Between hip and knee of a 4 kg humanoid, 115 mm from axis to axis, this link hangs from the hip's two discs and holds the knee servo; six are needed a year. The discs' faces are 40.2 mm apart, with eight M2 threads on 16 mm; one drives with 3.4 N m and the other floats at least 0.3 mm each way. The driving disc's centre screw has a 5.7 mm head that stands on its face. The knee servo's flange faces are 40 mm apart; below the hip axis its M2.5 threads lie at 97 and 75 mm, 17.3 mm to front and rear, and at 69.7 mm, 11 mm to front and rear. Its raised middle is 26 mm wide from 74 mm down, its 28 mm discs turn at the knee with 5.1 N m, and its case is 40.2 mm deep front to rear. Its plug, 10 mm wide and 12.4 mm high, faces forward 88 mm below the hip axis. The link swings 100° forward and 30° back past a fork, 29 mm wide, that stands 33 mm ahead of the hip axis and ends 30.5 mm above it. The discs also roll sideways in this fork, 15° inward and 45° outward; each range is the joint's own. Leg looms run down its outside and need a place to be tied; from there one lead goes in to the hip servo and one to the knee servo's plug.

Hip discs and knee flanges stand almost equally far apart, so two straight cheeks 40.2 mm apart serve both ends. A front web makes them a channel, folded from 2 mm 5052-H32 in two bends.

- The web starts 38 mm below the hip axis. With the thigh raised 90° it stays 5 mm ahead of the fork, and at 100° its edge is 32 mm above the axis, just over the fork's top. This holds without roll: the cheeks meet the fork past about 13° of roll at 90°, and past about 11° at 100°. At 60° they already meet it past about 30°, and the whole 45° outward is free only below about 47°, so the controller must limit the roll by how far the thigh is raised.
- It runs 12 mm past the knee axis, which shields the joint in front.
- Each cheek has a 27 mm wide opening for the servo's raised middle and stops above the knee disc at the rear, so the shank can turn there.
- Six screws a side hold the servo, and eight hold each hip disc: 3.4 / (0.008 × 8) = 53 N each at stall.
- A 40 × 16 mm slot in each cheek lets a tie go round the looms. The hip servo's lead passes in through the outer one.
- An oval and a window lighten the web. The knee servo's plug and lead pass through the window, 27 mm wide and 30 mm high. Two small holes below the window take a guard for the knee.

The model, in CadQuery:

```python
"""Thigh. Runs along +y from the hip's discs and clasps the knee servo. The web is its front."""

import math
import cadquery as cq

THICK = 2
CLEAR = {2: 2.2, 2.5: 2.7, 3: 3.3, 4: 4.3}
PILOT_HOLE = 6.2  # clears the head of the driving disc's centre screw; the ring's screws have less play and locate the cheek
PLAY = 0.2  # the cheeks stand this much wider than the knee servo, which bears on the output side; the hip's floating disc stands this much higher than the driving one


class SMALL:
    """RX28"""

    face, ring, thread = 16, 16, 2


class LARGE:
    """RX64"""

    tail, pad, pad_end, disc, thread = 48.1, 26, 41, 28, 2.5
    row, holes, tail_hole = 17.3, (4, -18, -40), (11, -45.3)


DISC_RISE = 4
PAD_ROOM = 0.5  # round the raised middle of a servo's face
THIGH = 115
THIGH_RISE, THIGH_WEB, THIGH_END, THIGH_REAR = 26, (38, 127), 13, 20.5
OVAL_AT, OVAL = 54, (31, 15.5)
KNEE_WINDOW, KNEE_WINDOW_WIDE = (69, 99), 27
KNEE_SCREWS = [(-13, 103), (13, 103)]
THIGH_SLOT = (42, 40, 16)  # its middle, length and width


def ring(servo):
    """The eight screws of a disc."""
    return [(servo.ring / 2 * math.cos(a), servo.ring / 2 * math.sin(a)) for a in (math.radians(22.5 + 45 * k) for k in range(8))]


def flange_holes(servo, rows=(), tail=False):
    """Pairs of a flange's holes, by their row from the nose, and the pair at the tail."""
    pairs = [(servo.row, servo.holes[k]) for k in rows] + [servo.tail_hole] * tail
    return [(s * x, y) for x, y in pairs for s in (-1, 1)]


def disc_face(servo):
    return servo.face + DISC_RISE


def fork_half(servo):
    """Half the inside width of a fork over a servo's two discs."""
    return disc_face(servo) + PLAY / 2


def notch(servo):
    """Half the width and the length of the room that a bracket leaves for a servo's raised middle."""
    return servo.pad / 2 + PAD_ROOM, servo.pad_end + PAD_ROOM


half, edge = fork_half(SMALL), THIGH_RISE - THICK
(top, bottom), (slot, slot_long) = THIGH_WEB, notch(LARGE)
middle = (top + bottom) / 2
screws = [(THIGH + y, x) for x, y in flange_holes(LARGE, (1, 2), tail=True)]
heel, shoulder, mouth = THIGH + LARGE.holes[1] + 4, THIGH - LARGE.tail, LARGE.disc / 2 + PAD_ROOM

# The room for the knee servo's raised middle
room = (
    cq.Workplane("YZ", origin=(half, THIGH - slot_long / 2, 0))
    .rect(slot_long, 2 * slot)
    .extrude(THICK)
    .edges("|X")
    .fillet(1)
)
side = (
    cq.Workplane("YZ", origin=(half, 0, 0))
    .moveTo(0, -THIGH_END)
    .lineTo(shoulder, -THIGH_REAR)
    .lineTo(heel - 2, -THIGH_REAR)
    .tangentArcPoint((heel, -THIGH_REAR + 2), relative=False)
    .lineTo(heel, mouth)
    .lineTo(bottom - 2, mouth)
    .tangentArcPoint((bottom, mouth + 2), relative=False)
    .lineTo(bottom, edge)
    .lineTo(top, edge)
    .lineTo(0, THIGH_END)
    .threePointArc((-THIGH_END, 0), (0, -THIGH_END))
    .close()
    .extrude(THICK)
    .cut(room)
    .pushPoints(ring(SMALL))
    .circle(CLEAR[SMALL.thread] / 2)
    .cutBlind(THICK)
    .pushPoints([(0, 0)])
    .circle(PILOT_HOLE / 2)
    .cutBlind(THICK)
    .pushPoints(screws)
    .circle(CLEAR[LARGE.thread] / 2)
    .cutBlind(THICK)
    .pushPoints([(THIGH_SLOT[0], 0)])
    .slot2D(*THIGH_SLOT[1:])
    .cutBlind(THICK)
)

# The square bend between a cheek and the web
x, z, c = half - THICK, edge, math.sqrt(0.5)
bend = (
    cq.Workplane("XZ", origin=(0, middle, 0))
    .moveTo(x + THICK, z)
    .lineTo(x + 2 * THICK, z)
    .threePointArc((x + 2 * THICK * c, z + 2 * THICK * c), (x, z + 2 * THICK))
    .lineTo(x, z + THICK)
    .threePointArc((x + THICK * c, z + THICK * c), (x + THICK, z))
    .close()
    .extrude((bottom - top) / 2, both=True)
)
cheek = side.union(bend)

window = (
    cq.Workplane("XY", origin=(0, sum(KNEE_WINDOW) / 2, THIGH_RISE))
    .rect(KNEE_WINDOW_WIDE, KNEE_WINDOW[1] - KNEE_WINDOW[0])
    .extrude(THICK)
    .edges("|Z")
    .fillet(3)
)
web = (
    cq.Workplane("XY", origin=(0, 0, THIGH_RISE))
    .pushPoints([(0, middle)])
    .rect(2 * (half - THICK), bottom - top)
    .extrude(THICK)
    .cut(window)
    .pushPoints([(0, OVAL_AT)])
    .slot2D(*OVAL)
    .cutBlind(THICK)
    .pushPoints(KNEE_SCREWS)
    .circle(CLEAR[2] / 2)
    .cutBlind(THICK)
)

result = web.union(cheek).union(cheek.mirror("YZ"))
```
